The thumb works this moving half of a small pair of folding scissors, 50,000 a year, in rain and sweat. With the rivet's axis as datum, x to the tip and y to the back, it turns on a 3.38 mm shoulder, 0.91 mm long with a 90 degree head of 4.26 mm that must end flush; the fixed blade's edge runs along y = 0.3 to x = 23, a step across it 4.6 mm behind the rivet must stop the lever 15 degrees open, and the fixed tang's underside is at y = 1.7 from there back to x = -36, with a lip at (-33.5, -3.5). A spring under the tang pushes the lever open with up to 60 N mm, and when the scissors are stowed there is 1.2 mm free beneath the lever's lower face and room down to y = -9.

A flush 0.91 mm shoulder sets the thickness, so the lever is blanked from 0.91 mm strip of 420 and hardened, with its edge ground at 35 degrees. A 3.5 mm hole turns on the shoulder with 0.12 mm of play, and a 4.3 mm countersink takes the head.

Its edge runs along y = -0.3, so the shut blades overlap by 0.6 mm. A flat blade would not cut well: the rivet's 0.02 mm of end play lets its tip lift by nearly 0.1 mm, and paper folds in between. Before hardening it is therefore bent by 1 degree toward the fixed blade, from 5 mm ahead of the rivet, which is 0.3 mm at the tip; once riveted it springs flat against the other. Behind the rivet a square heel, cut 15 degrees back, lands flat on the step when open. The arm slopes down toward the thumb and leaves the space under the tang to the spring.

The thumb presses 30.5 mm from the rivet and the tip is 23 mm out, so even the tip gets 1.3 times the thumb's force. A bare 0.91 mm edge would cut into the thumb, so an 11 mm wide pad is rolled over there by 45 degrees. Its inside radius is 1.4 mm, about 1.5 thicknesses, and it stays within the free 1.2 mm. The outer corner of the pad's cut end meets the thumb first, and left sharp it would stand 0.7 mm ahead of the roll, so it is rounded to 0.4 mm before hardening.

The model, in CadQuery:

```python
"""Scissor lever."""

import cadquery as cq
from math import cos, radians, sin, tan


def polar(r, angle, about=(0, 0)):
    return about[0] + r * cos(radians(angle)), about[1] + r * sin(radians(angle))


SNIP = 15
SNIP_TURNS = (3.5, 4.3)
LAND = 0.03
SX, SY = SCISSOR_AT = (53, 1.5)  # the scissors' rivet
SCISSOR_HUB, SCISSOR_L, EDGE_LAP, SCISSOR_ANGLE, SCISSOR_STEP = 4.2, 76, 0.3, 35, 4.6
LEVER_T = 0.91
BOW_X, BOW = SX + 5, 1  # the blade is bent 1 degree toward the fixed one, and springs flat against it
PAD_X, PAD_Y, PAD_R, PAD_ANGLE, PAD_LEG = (17, 28), -4.9, 1.4, 45, 0.95  # the thumb pad is rolled over
PAD_ROUND = 0.4  # on the corner that meets the thumb
LEVER_TOP = ((PAD_X[0], -3.6), (48.7, 0.5))


def profile(corners):
    """An outline as a sketch: its corners are (x, y) or (x, y, radius)."""
    points = [c[:2] for c in corners]
    sketch = cq.Sketch().polygon(points + points[:1])
    for x, y, *radius in corners:
        if radius:
            sketch = sketch.vertices(cq.selectors.NearestToPointSelector((x, y, 0))).fillet(radius[0]).reset()
    return sketch


def bevel(start, length, angle, reach=9):
    """The metal ground off along a straight edge in x: the face rises to the left of it from start."""
    rise = tan(radians(angle))
    return (
        cq.Workplane("YZ", origin=start)
        .polyline([(-1, -rise), (reach, reach * rise), (-1, reach * rise)])
        .close()
        .extrude(length)
    )


def bent_strip():
    """The lever's thickness seen from the side, with the blade bent down from BOW_X."""
    end = SCISSOR_L + 1
    drop = (end - BOW_X) * tan(radians(BOW))
    return (
        cq.Workplane("XZ", origin=(0, 20, 0))
        .polyline([(0, 0), (BOW_X, 0), (end, -drop), (end, LEVER_T - drop), (BOW_X, LEVER_T), (0, LEVER_T)])
        .close()
        .extrude(40)
    )


def scissor_lever_blank():
    """The lever with its blade bent, without the metal for its thumb pad."""
    heel = polar(SCISSOR_STEP, 180 - SNIP, SCISSOR_AT)
    outline = profile([
        (*LEVER_TOP[0], 0.8), (PAD_X[0], PAD_Y), (PAD_X[1], PAD_Y), (SX - 3, -4, 8),
        (SX + 2.5, SY - SCISSOR_HUB + 0.9), (SX + 3, SY - EDGE_LAP),
        (SCISSOR_L, SY - EDGE_LAP), (SCISSOR_L, SY + 0.8, 0.4), (64, 5.2, 30),
        (*polar(3.8, 90 - SNIP, heel), 0.5), heel, (*LEVER_TOP[1], 1.5),
    ])
    hub = cq.Workplane("XY").pushPoints([SCISSOR_AT]).circle(SCISSOR_HUB).extrude(LEVER_T)
    return cq.Workplane("XY", origin=(0, 0, -1)).placeSketch(outline).extrude(3).intersect(bent_strip()).union(hub)


def thumb_pad():
    """The roll along the lever's edge and the straight leg after it."""
    axis = (PAD_Y, -PAD_R)
    outer, inner = PAD_R + LEVER_T, PAD_R
    middle, end = 90 + PAD_ANGLE / 2, 90 + PAD_ANGLE
    outer_end, inner_end = polar(outer, end, axis), polar(inner, end, axis)
    return (
        cq.Workplane("YZ", origin=(PAD_X[0], 0, 0))
        .moveTo(PAD_Y, LEVER_T)
        .threePointArc(polar(outer, middle, axis), outer_end)
        .lineTo(*polar(PAD_LEG, end + 90, outer_end))
        .lineTo(*polar(PAD_LEG, end + 90, inner_end))
        .lineTo(*inner_end)
        .threePointArc(polar(inner, middle, axis), (PAD_Y, 0))
        .close()
        .extrude(PAD_X[1] - PAD_X[0])
        .edges("<Y")
        .fillet(PAD_ROUND)
    )


bevel_x = SX + SCISSOR_HUB + 0.5

lever = (
    scissor_lever_blank()
    .union(thumb_pad())
    .cut(
        bevel((bevel_x, SY - EDGE_LAP, LAND), SCISSOR_L + 1 - bevel_x, SCISSOR_ANGLE)
        .rotate((BOW_X, 0, 0), (BOW_X, 1, 0), BOW)  # along the bent blade
    )
    .copyWorkplane(cq.Workplane("XY", origin=(0, 0, LEVER_T)))
    .pushPoints([SCISSOR_AT])
    .cskHole(*SNIP_TURNS, 90)
)

result = lever
```
